- Drives the hollow input shaft of a robot's elbow reducer from a belt.
- Datum: shaft axis; z = 0 is the shaft's end face, z pointing away from the reducer.
- Shaft: 46 mm outside, 36 mm bore, with six M3 threads, 9 mm deep, on a 41 mm circle.
- Belt: HTD 5M, 15 mm wide, its middle at z = 14. The motor's pulley has 36 teeth and two flanges; the ratio is 1:1.
- The belt is lowered on from +z with the motor, so that side must be free.
- A cable sleeve, up to 33.5 mm across, stands inside without touching.
- 6 N m at peak, 4,790 rpm.
- Closed housing, some belt dust. 600 a year.

A 1:1 ratio fixes 36 teeth. The blank is turned from 6061-T6, toothed, and anodised against belt wear.

A 3 mm deep recess fits over the shaft's 46 mm outside and centres the pulley, so the screws needn't locate it. At 6 N m each of the six carries 6 / 0.0205 / 6 = 49 N.

The teeth run from z = 5.5 to 22.5: 17 mm for a 15 mm belt, centred at z = 14. The solid rim below them, 60.2 mm across, is the only flange. The other end stays open, so the belt can drop on and the teeth can be cut from that side. The motor's two flanges do the rest of the guiding.

The 36 mm bore continues the shaft's and clears the sleeve. It leaves only 0.8 mm of metal inside the screw holes, but 3.7 mm between them and the tooth roots, where the load passes.

The part in CadQuery (millimetres):

```python
"""J2 input pulley."""

import math
import cadquery as cq

CLEARANCE = {3: 3.4, 4: 4.5, 5: 5.5, 6: 6.6}  # ISO 273 medium
LEAD_IN = 0.5
UNIT_SHAFT, UNIT_BORE, UNIT_END, PULLEY_PCD = 46, 36, 35, 41
PILOT_DEPTH = 3
MOTOR_SHOULDER = 7  # 750 W
BELT_PITCH = 5
PITCH_LINE = 0.57
GROOVE_D, GROOVE_DEPTH, TIP_ROUND = 3.25, 2.16, 0.48  # the HTD 5M groove
PULLEY_FLANGE = 1.5
PULLEY_RIM = 2
TEETH, BELT_WIDTH = 36, 15


def tip_radius(teeth):
    return round(teeth * BELT_PITCH / math.tau - PITCH_LINE, 2)


def face_width(belt_width):
    return belt_width + 2


PLATE = 8
J2_SEAT = 410
BOSS_TOP = 468
J2_FACE = BOSS_TOP + PLATE


def groove_radius(teeth):
    return tip_radius(teeth) - GROOVE_DEPTH + GROOVE_D / 2


def flange_radius(teeth):
    return round(tip_radius(teeth) + PULLEY_RIM, 1)


def tooth_section(teeth):
    return (
        cq.Sketch()
        .circle(tip_radius(teeth))
        .parray(groove_radius(teeth), 0, 360, teeth)
        .circle(GROOVE_D / 2, mode="s")
        .reset()
        .vertices()
        .fillet(TIP_ROUND)
        .reset()
    )


def belt_start(belt_width, shoulder):
    """From a motor's face to the far side of its pulley's teeth."""
    return shoulder + PULLEY_FLANGE + face_width(belt_width)


J2_COLLAR = J2_FACE - belt_start(BELT_WIDTH, MOTOR_SHOULDER) - J2_SEAT - UNIT_END

# It sits on the hollow shaft's end at z = 0, inside its flange.
pulley = (
    cq.Workplane("XY", origin=(0, 0, -PILOT_DEPTH))
    .circle(flange_radius(TEETH))
    .extrude(PILOT_DEPTH + J2_COLLAR)
    .faces(">Z")
    .workplane()
    .placeSketch(tooth_section(TEETH))
    .extrude(face_width(BELT_WIDTH))
)
pulley = pulley.faces(">Z").workplane(origin=(0, 0, 0)).hole(UNIT_BORE)
pulley = pulley.faces("<Z").workplane(origin=(0, 0, 0)).hole(UNIT_SHAFT, PILOT_DEPTH)
pulley = pulley.faces("<Z").edges(cq.selectors.RadiusNthSelector(0)).chamfer(LEAD_IN)
pulley = (
    pulley.faces(">Z")
    .workplane(origin=(0, 0, 0))
    .polarArray(PULLEY_PCD / 2, 0, 360, 6)
    .hole(CLEARANCE[3])
)

result = pulley
```
